- Job: brace the round column of a robot pedestal against its foot plate. Sixteen stand evenly round the column.
- Column: outside radius 275 mm, upright. A continuous fillet weld, up to 6 mm leg, joins it to the foot.
- Foot: flat ring, outside radius 435 mm.
- Anchors: M16 on 410 mm radius, one midway between each two ribs, with Ø30 washers; a spanner must reach them.
- Load: when the arm hits a stop, about 9 kN m tips the column. Spread round the column's wall, that is 9,000 / (π × 0.275²) × 0.108 m = 4.1 kN up or down at each rib.
- Indoors, with resin mist and solvent.
- 960 a year.

The rib carries 4.1 kN from the column to an anchor circle 135 mm further out, so it is deep at the column and shallow at its toe. I cut it by laser from 8 mm S235, which welds readily to column and foot, and paint it with the weldment.

It is 138 mm long, which ends it 22 mm inside the foot's edge, and 122 mm high. A 10 mm corner is cut off so that it clears the weld between column and foot. That leaves 112 mm against the column: 4,100 × 135 / (8 × 112² / 6) = 33 MPa. Near the toe the same sum gives about 100 MPa, even with no help from the foot plate, and S235 yields at 235.

The toe is 6 mm high and the top 6 mm wide, so neither ends in a feather edge that a weld would burn away. At 8 mm thick the ribs leave the anchor nuts free.

The model, in CadQuery:

```python
"""Pedestal rib, drawn lying flat: x runs outward from the column's wall, y up from the foot, and z through the thickness."""

import cadquery as cq

RIB_L = 138
RIB_H = 122
RIB_T = 8

result = (
    cq.Workplane("XY")
    .polyline([(10, 0), (RIB_L, 0), (RIB_L, 6), (6, RIB_H), (0, RIB_H), (0, 10)])
    .close()
    .extrude(RIB_T)
)
```
